On the main board of a Wi-Fi camera robot, the video processor's radio noise must be kept from the antenna, and its 0.6 W of heat let out upward. Heights are from the board's face. The chip's body is 14 mm square and 1.5 mm high, and its leads spread to 16 mm. On it lies a soft thermal pad, 10 × 10 × 1 mm, which conducts well when squeezed by about a fifth. An aluminium heat spreader will be bonded on top of this part and needs a flat face. The board has a free area 22 mm square for it, and the part is soldered there after the other components, once the pad is on the chip. The yearly number is 150,000.

The pad fixes the height. Squeezed to 0.8 mm on a 1.5 mm chip, it puts the inside of the roof at 2.3 mm. With 0.2 mm sheet the can is 2.5 mm high. Until it is squeezed, the pad stands 0.2 mm too high, and the can, at about 1 g, is too light to press it down. So the can must be held down by its edges, with its walls on the board, until the solder has set.

It is 20 mm square, which leaves 1.8 mm inside between leads and walls. I use nickel silver because it takes solder without plating and folds cleanly when thin.

A drawn can would have closed corners but needs a drawing tool. Here a cross-shaped blank has its four sides folded up, with an inside radius of 0.2 mm. Each side is 18.4 mm long and stops 0.8 mm short of the corners, so the folds don't meet. Those small openings are the price of the simple tool. The roof has no holes, so the pad below and the spreader above both get a full flat face.

CAD program (build123d, mm):

```python
"""Shield, drawn upside down: the roof's outer face is at Z = 0, and the board's face at Z = 2.5."""

from build123d import *

SHIELD_W = 20
SHIELD_H = 2.5
SHIELD_T = 0.2
SHIELD_NOTCH = 1.6


def channel(wide, high, t, long):
    """A sheet bent to a U with an inside radius of one thickness, open toward +Z and running along Y."""
    with BuildPart() as part:
        with BuildSketch(Plane.XZ):
            with Locations((0, high)):
                RectangleRounded(wide, 2 * high, 2 * t)
                RectangleRounded(wide - 2 * t, 2 * (high - t), t, mode=Mode.SUBTRACT)
            Rectangle(2 * wide, 2 * high, mode=Mode.INTERSECT)
        extrude(amount=long / 2, both=True)
    return part.part


with BuildPart() as shield:
    with PolarLocations(0, 2, angular_range=180):
        add(channel(SHIELD_W, SHIELD_H, SHIELD_T, SHIELD_W - SHIELD_NOTCH))

result = shield.part
```
